- Two of these cross the chassis of a preamplifier and carry its main circuit board; one design serves both places.
- Datum: middle of the chassis, and the top of the side walls' lower flanges.
- The side walls' inner faces are 370 mm apart. Their flanges reach 11.5 mm inwards, and the rail rests on them.
- Each wall has one 3.6 mm hole for an M3 screw from outside, 9 mm above the flange.
- The board runs from −140 to 170 mm across the chassis, so it ends short of both walls. Its underside is 12 mm above the flange. It rests on M3 clinch standoffs with 4.2 mm shanks at −132, −60 and 88 mm, and in the rear place also at 162 mm.
- Solder joints reach 2 mm below the board and must stay reachable, so the rail may cover at most a 25 mm strip.
- A repairer may press with 20 N at mid-span: at most 1 mm of sag.
- 6,000 a year, indoors.

A flat strip 18 mm wide and 1 mm thick would sag far too much over 370 mm, so the long edges are folded up. With 9 mm flanges the second moment rises from 1.5 to about 260 mm⁴. Under 20 N the sag is 20 × 370³ / (48 × 210,000 × 260), about 0.4 mm.

The flanges stop 3 mm below the board, clear of the solder joints. The 18 mm width leaves most of the solder side open.

The ends are folded up 14 mm, and each has a drawn collar tapped M3, 9 mm up, so no loose nut is needed. All four standoff holes are in every rail; the front one leaves the last hole empty.

It is punched and folded from galvanised steel, which needs no paint inside the case.

The part in CadQuery (millimetres):

```python
"""Board rail."""

import math

import cadquery as cq

T = 1                                   # sheet thickness and inner bend radius
CHASSIS_W = 370
COLLAR_H = 1.1                          # drawn collars for M3
STANDOFF_D = 4.2                        # shanks of the M3 clinch standoffs
RAIL_W = 18
RAIL_H = 9
RAIL_END = 14
RAIL_SCREW_Z = 9
RAIL_X = (-132, -60, 88, 162)


def tray(length, width, flanges):
    """A web with flanges folded up at its edges. flanges: {direction in degrees: (height, span)}."""
    bend = 2 * T
    s = math.sqrt(0.5)
    body = cq.Workplane("XY").box(
        length - 2 * bend, width - 2 * bend, T, centered=(True, True, False)
    )
    for angle, (height, span) in flanges.items():
        reach = (length if angle in (0, 180) else width) / 2
        x = reach - bend
        flange = (
            cq.Workplane("XZ")
            .moveTo(x, 0)
            .threePointArc((x + bend * s, bend - bend * s), (reach, bend))
            .lineTo(reach, height)
            .lineTo(reach - T, height)
            .lineTo(reach - T, bend)
            .threePointArc((x + T * s, bend - T * s), (x, bend - T))
            .close()
            .extrude(span / 2, both=True)
            .rotate((0, 0, 0), (0, 0, 1), angle)
        )
        body = body.union(flange)
    return body


long, end = (RAIL_H, CHASSIS_W - 14), (RAIL_END, RAIL_W - 6 * T)
rail = tray(CHASSIS_W, RAIL_W, {0: end, 90: long, 180: end, 270: long})

# Collars tapped M3, drawn inward in the left and the right flange, for the screws of the walls.
for side in (-1, 1):
    rail = rail.union(
        cq.Workplane("YZ", origin=(side * CHASSIS_W / 2, 0, RAIL_SCREW_Z))
        .circle((3 + T) / 2)
        .extrude(-side * (T + COLLAR_H))
    )
rail = rail.cut(
    cq.Workplane("YZ", origin=(0, 0, RAIL_SCREW_Z))
    .circle(3 / 2)
    .extrude(CHASSIS_W, both=True)
)

rail = rail.cut(
    cq.Workplane("XY")
    .pushPoints([(x, 0) for x in RAIL_X])
    .circle(STANDOFF_D / 2)
    .extrude(2 * T, both=True)
)

result = rail
```
